The body of a left-hung glazed oven door carries everything else on it. Take x from the centreline, heights from the casing's underside and depths from the front of the glass. The door is 888 wide, from 32 to 485 high. Its front frame's back lies at 6.2, and its own back must lie at 62.4 to meet seal and buffers. The window is 666 wide, from 107 to 433. Four posts with 8 spigots hold the glass at x ±412, heights 64 and 453. Pins of 12 leave top and bottom at x -420, depths 31 and 51. A latch with a 13 spigot leaves the right edge at depth 45, height 214, and a 16 x 8 strike enters from behind at x 407; the door lifts 12 off its hinges. Twelve standoffs for 7.1 holes ring the window, 21 outside it. Room air should cool the outer pane, with the chamber at 250 °C. 300 a year.

I fold the body as a shallow box from 1.2 mm 430 sheet: a back with the window in it, four edges 56.2 deep, and lips of 20 turned in at top and bottom for the front frame to lie on. A box of this depth resists twist far better than a flat frame, which matters because the door hangs from one side. The corners close to a 0.4 gap that is welded shut.

Air needs a path, so top and bottom each have 20 slots of 60 x 6, in line with the space behind the outer pane.

The pin holes are 12.6, because the pins are held by plates inside the corners and the thin sheet shouldn't locate them. The strike's opening is 22 wide and reaches from 194 to 222. Most of its spare height is below the strike, so that the door can rise 12 off its hinges without catching. The spigot holes are 8.2, for welding the posts from behind.

The part in CadQuery (millimetres):

```python
"""Oven door pan. The door's body: its back faces the chamber, and its lips carry the face. Room air rises through an oven's door, behind the outer pane."""

import cadquery as cq

SHEET = 1.2
SEAM = 0.4  # between flanges
FLANGE = 20
VENT_SLOT = (60, 6)
VENT_PITCH = (75, 14)
POST_L = 55
SPIGOT_D = 8
SPIGOT_HOLE = SPIGOT_D + 0.2
DOOR_W, WINDOW_W, GLASS = 888, 666, 5
GLASS_LAP = 12
LINER_STANDOFF_D = 7.1
PANE_BACK = 2.5
BLOCK_D = 13
PAN_Y = GLASS + SHEET
DOOR_BACK = PAN_Y + POST_L + SHEET
PIVOT_X = -420
PIVOT_Y = 31
STOP_R = 20
HINGE_LIFT = 12
PIN_D = 12
LATCH_Y = 45
LATCH_Z = 214
LATCH_SPIGOT = 13
STRIKE_X = 399
STRIKE_W = 16
STRIKE_T = 8
low, high = 32, 485
window = (107, 433)
fixings = [(x, z) for x in (-412, 412) for z in (64, 453)]


def block(x, y, z):
    """A box between three pairs of limits."""
    return cq.Workplane(origin=(middle(x), middle(y), middle(z))).box(
        abs(x[1] - x[0]), abs(y[1] - y[0]), abs(z[1] - z[0]))


def middle(limits):
    return sum(limits) / 2


def spread(pitch, count):
    return [pitch * (n - (count - 1) / 2) for n in range(count)]


def liner_screws():
    """Five below the window, five above it, and one at each side."""
    out = GLASS_LAP + PANE_BACK + BLOCK_D / 2
    rows = [(x, z + way * out) for z, way in zip(window, (-1, 1)) for x in spread(WINDOW_W / 4, 5)]
    return rows + [(side * (WINDOW_W / 2 + out), middle(window)) for side in (-1, 1)]


r = 2 * SHEET  # outside bend radius
half = DOOR_W / 2

# back sheet with the bottom and top flanges and their lips
bend = (r - half, half - r)
door = (
    block(bend, (PAN_Y, DOOR_BACK), (low, high)).edges("|X").fillet(r)
    .cut(block(bend, (PAN_Y + SHEET, DOOR_BACK - SHEET), (low + SHEET, high - SHEET)).edges("|X").fillet(SHEET))
    .cut(block(bend, (PAN_Y, PAN_Y + SHEET), (low + FLANGE, high - FLANGE)))
)

# side flanges
bend = (low + r, high - r)
sides = (
    block((-half, half), (PAN_Y, DOOR_BACK), bend).edges("|Z and >Y").fillet(r)
    .cut(block((SHEET - half, half - SHEET), (PAN_Y, DOOR_BACK - SHEET), bend).edges("|Z and >Y").fillet(SHEET))
)
door = door.union(sides)

# the legs run past their bends to shut the corners
for side in (-1, 1):
    door = door.union(block((side * (half - SHEET), side * half), (PAN_Y, DOOR_BACK - r),
                            (low + SHEET + SEAM, high - SHEET - SEAM)))
for z in ((low, low + SHEET), (high - SHEET, high)):
    door = door.union(block((-half, half), (PAN_Y + r, DOOR_BACK - r), z))

# window, strike opening and holes in the back
back = (DOOR_BACK - SHEET, DOOR_BACK)
upright = cq.Workplane("XZ", origin=(0, DOOR_BACK, 0))
door = (
    door
    .cut(block((-WINDOW_W / 2, WINDOW_W / 2), back, window).edges("|Y").fillet(4))
    .cut(block((STRIKE_X - 3, STRIKE_X + STRIKE_W + 3), back,
               (LATCH_Z - STRIKE_T - HINGE_LIFT, LATCH_Z + STRIKE_T)).edges("|Y").fillet(2))
    .cut(upright.pushPoints(fixings).circle(SPIGOT_HOLE / 2).extrude(SHEET))
    .cut(upright.pushPoints(liner_screws()).circle(LINER_STANDOFF_D / 2).extrude(SHEET))
)

# vents through the bottom and top flanges
vents = cq.Workplane("XY", origin=(0, PIVOT_Y, 0)).rarray(*VENT_PITCH, 10, 2).slot2D(*VENT_SLOT).extrude(high)
door = door.cut(vents)

# pivot and stop holes, bottom and top
pins = (
    cq.Workplane("XY", origin=(0, 0, low))
    .pushPoints([(PIVOT_X, PIVOT_Y + y) for y in (0, STOP_R)])
    .circle(PIN_D / 2 + 0.3)
    .extrude(high - low)
)
door = door.cut(pins)

# latch hole
latch = cq.Workplane("YZ", origin=(half, LATCH_Y, LATCH_Z)).circle(LATCH_SPIGOT / 2 + 0.1).extrude(-SHEET)
door = door.cut(latch)

result = door
```
